A hospital robot sees with a laser scanner and a depth camera, which tilt together on one motor joint. This part carries both from the joint's output. Measure outwards from the output face, and forward and up from the tilt axis.

- Output: a face 45 mm across, with a 27 mm pilot 1.5 mm high and six M4 threads on a 38 mm circle.
- Scanner, 72 mm across, 190 g: axis 66 mm out and 10 mm back, underside 6 mm below the axis, four M3 threads on a 40 mm square. Its view starts 22 mm above its underside and must stay open, except towards the joint, which is 80 mm across and hides that side anyway.
- Depth camera, 90 × 25 × 25 mm, 72 g: middle 66 mm out and 14 mm down, rear face 31 mm forward, two M3 threads 45 mm apart and 6 mm below its middle.
- It tilts by ±60°. Allow three times the sensors' weight when crossing sills.
- Five a year.

Two sensors at right angles, hung from one face, make a shape that would need several set-ups to mill. Printed in PA12 it is one light piece.

A disc of 48 × 6 mm sits over the pilot and takes four M4 screws. From it a 24 mm round stalk leads to a shelf of 78 × 80 × 5 mm under the scanner. At the shelf's front edge a 5 mm plate hangs down and carries the camera.

Strength is no issue. Three times 0.26 kg at 66 mm is 0.5 N m, or about 0.4 MPa at the stalk's root. Steadiness matters more, because a shelf that nods blurs the scan. A keel 6 mm thick therefore runs under the shelf from the disc and is deepest at the disc, where the bending is greatest.

Only the disc rises into the scanner's view, on the side that the joint hides anyway. The camera stays below it.

The stalk is 23 mm long and ends 29 mm out, 1 mm short of the scanner's side. At 24 mm it would end just where that side begins, and a print a few tenths too long would push the scanner off its screw holes, which have only 0.2 mm to give.

CAD program (build123d, mm):

```python
"""Sensor cradle. Its origin is the middle of the tilt module, on the tilt axis and 32 mm behind the output face; x points forward, y inwards to the joint and z up."""

from math import cos, radians, sin
from build123d import *

CLEAR = {2: 2.4, 2.5: 2.9, 3: 3.4, 4: 4.5, 5: 5.5, 6: 6.6}
PAD_Z = -11.5
FLANGE_FACE = -43.5
FLANGE_PCD = 38
PILOT_D, PILOT_H = 27, 1.5
REACH_OUT = PAD_Z - FLANGE_FACE  # from the origin to the output face
ARM_FLANGE_D = 48
SCANNER_X, SCANNER_Y, SHELF_Z, SHELF_T = -10, -98, -6, 5  # from the middle of the tilt module
SCANNER_SPAN = 40
DEPTH_CAMERA_X, DEPTH_CAMERA_Z, DEPTH_CAMERA_SPAN = 31, -14, 45
CRADLE_T = 6
DOWN = (Align.CENTER, Align.CENTER, Align.MAX)


def drilled(d, depth):
    """A flat-bottomed hole under each current location."""
    Cylinder(d / 2, depth, align=DOWN, mode=Mode.SUBTRACT)


def facing(point, normal):
    """The place of a hole or a screw head on a face with that outward normal."""
    return Plane(point, z_dir=normal).location


def grid(a, b):
    return [(i * a / 2, j * b / 2) for i in (1, -1) for j in (1, -1)]


CRADLE_SCREWS = [facing((FLANGE_PCD / 2 * cos(radians(a)), -REACH_OUT - CRADLE_T, FLANGE_PCD / 2 * sin(radians(a))), (0, -1, 0)) for a in (60, 120, 240, 300)]
SCANNER_SCREWS = [(SCANNER_X + x, SCANNER_Y + y) for x, y in grid(SCANNER_SPAN, SCANNER_SPAN)]
DEPTH_CAMERA_SCREWS = [facing((DEPTH_CAMERA_X - SHELF_T, SCANNER_Y + s * DEPTH_CAMERA_SPAN / 2, DEPTH_CAMERA_Z - 6), (-1, 0, 0)) for s in (1, -1)]

with BuildPart() as cradle:
    with BuildSketch(Plane.XZ.offset(REACH_OUT)):
        Circle(ARM_FLANGE_D / 2)
    extrude(amount=CRADLE_T)
    with BuildSketch(Plane.XZ.offset(REACH_OUT + CRADLE_T)):
        Circle(12)
    extrude(amount=23)  # it ends 1 mm short of the scanner's side
    with BuildSketch(Plane.XY.offset(SHELF_Z)):
        with Locations((SCANNER_X + 2, SCANNER_Y + 3)):
            RectangleRounded(78, 80, 6)
    extrude(amount=-SHELF_T)
    with Locations((DEPTH_CAMERA_X - SHELF_T / 2, SCANNER_Y, DEPTH_CAMERA_Z - 4.5)):
        Box(SHELF_T, 62, 19)
    with BuildSketch(Plane.YZ):  # keel under the shelf
        Polygon((-REACH_OUT - CRADLE_T, SHELF_Z - 2), (SCANNER_Y - 30, SHELF_Z - 2), (SCANNER_Y - 30, -14), (SCANNER_Y + 30, -16), (-REACH_OUT - CRADLE_T, -23), align=None)
    extrude(amount=3, both=True)
    with Locations(facing((0, -REACH_OUT, 0), (0, 1, 0))):
        drilled(PILOT_D + 0.3, PILOT_H + 0.3)
    with Locations(*CRADLE_SCREWS):
        drilled(CLEAR[4], CRADLE_T)
    with Locations(*((x, y, SHELF_Z) for x, y in SCANNER_SCREWS), *(place * Pos(0, 0, -SHELF_T) * Rot(180, 0, 0) for place in DEPTH_CAMERA_SCREWS)):
        drilled(CLEAR[3], SHELF_T)

result = cradle.part
```
